Behind the suction inlet of a floor robot stands a rubber scraper blade, and this part keeps it down in its slot. Take the blade's mid-plane as y 0, rearward positive, and the tops of the three screw bosses as z 0. The blade is 1.5 mm thick and 68 mm wide at its top edge, which stands at z 0.3 and has to be pressed down. The bosses are at y 3.65 and x -26, 0 and 26, for 2.6 x 8 mm screws from above. An air duct's wall rises 0.95 mm ahead of the blade's mid-plane. Debris can push on the blade with about 2 N. It is dusty there, and 200,000 are wanted each year.

Pressing the blade evenly over its full width is the whole task, so a flat bar is enough. It is 68 mm long, like the blade's top edge, and 7.6 mm wide.

Its front edge reaches 0.55 mm past the blade's mid-plane. That covers 1.3 of the blade's 1.5 mm and still clears the duct by 0.4 mm. Three 2.9 mm holes take the screws. Pulled down on the bosses, the strip presses the blade's top edge down by 0.3 mm.

The bar is 1.6 mm thick. With 2 N midway between two screws the bending moment is 2 x 26 / 4 = 13 N mm, or 4 MPa, so ABS needs no ribs here. It is a simple moulding with drafted edges and 1.5 mm corners.

The model, in CadQuery:

```python
"""Clamp strip. z = 0 is its underside, on the bosses. Here y runs forward, and the blade's mid-plane is at y = -0.45."""

import cadquery as cq

CLEAR_D = 2.9
EAR = 1.6
STRIP_SCREWS, STRIP_SIZE, STRIP_Y = [(x, -4.1) for x in (-26, 0, 26)], (68, 7.6), -3.7

outline = cq.Sketch().push([(0, STRIP_Y)]).rect(*STRIP_SIZE).reset().vertices().fillet(1.5)

strip = (
    cq.Workplane("XY")
    .placeSketch(outline)
    .extrude(EAR, taper=2)
    .cut(cq.Workplane("XY").pushPoints(STRIP_SCREWS).circle(CLEAR_D / 2).extrude(EAR))
)

result = strip
```
